A mower drives nose first against two sprung contacts to charge, at 29.4 V and 2.3 A. Design the contact on the mower's side. It lives in wet grass and is rubbed at every docking.

It sits on a plastic prong 24 mm wide. Take the prong's lower front corner as datum, x to the rear, z up. The corner is rounded by 3 mm. The station's contact meets the front face at z 9, give or take 3 mm, and up to 4 mm to either side of the middle. Current leaves through an M4 screw at x 18.8, which passes up through the prong's floor in a metal sleeve of 7 mm outside, flush with the underside. The front face is free up to z 30. Each machine has two, so 8,000 a year.

An angle of sheet wraps the prong's corner: one leg up the front for the station's contact, one along the underside to the screw. I take 304 stainless, 0.91 mm thick, because it neither rusts nor wears through a plating. It conducts poorly, but over this short way it has about 1.6 milliohms, and 2.3 A makes less than 0.01 W.

The shoe is 14 mm wide, which covers the sideways play. Its upright leg is 16 mm high, so the flat begins just above the bend and reaches past the highest touch. The bend's inside radius of 3 mm fits the prong's edge, and the hole's place leaves up to 0.5 mm behind the upright leg for sealant.

The lower leg is 30 mm long with a 4.5 mm hole, and bears directly on the metal sleeve, so the joint doesn't loosen as plastic creeps. Free corners are rounded by 2 mm. At 8,000 a year a small compound die pierces and blanks it in one stroke, and one bend finishes it.

The part in CadQuery (millimetres):

```python
"""Charge shoe. x runs to the rear, z up; the origin is the shoe's own lower front corner, 1.4 mm in front of the prong's and 0.9 mm below it.
PRONG_X (the prong's middle) and SHOE_SCREW_X are measured from the mower's rear axle."""

import cadquery as cq

WALL = 3.0
STRIP_CORNER = 2
M4_CLEAR = 4.5
PRONG_X = -352
PRONG_L = 44
SHOE_T, SHOE_W, SHOE_L, SHOE_H, SHOE_SCREW_X = 0.91, 14, 30, 16, -354

SHOE_X = PRONG_X - PRONG_L / 2 + 0.7 - SHOE_T
BEND = WALL + SHOE_T  # outer radius of the bend

shoe = (
    cq.Workplane("XZ")
    .moveTo(0, SHOE_H)
    .lineTo(0, BEND)
    .tangentArcPoint((BEND, 0), relative=False)
    .lineTo(SHOE_L, 0)
    .lineTo(SHOE_L, SHOE_T)
    .lineTo(BEND, SHOE_T)
    .tangentArcPoint((SHOE_T, BEND), relative=False)
    .lineTo(SHOE_T, SHOE_H)
    .close()
    .extrude(SHOE_W / 2, both=True)
    .edges("(|X and >Z) or (|Z and >X)")
    .fillet(STRIP_CORNER)
    .copyWorkplane(cq.Workplane("XY", origin=(0, 0, SHOE_T)))
    .pushPoints([(SHOE_SCREW_X - SHOE_X, 0)])
    .hole(M4_CLEAR)
)

result = shoe
```
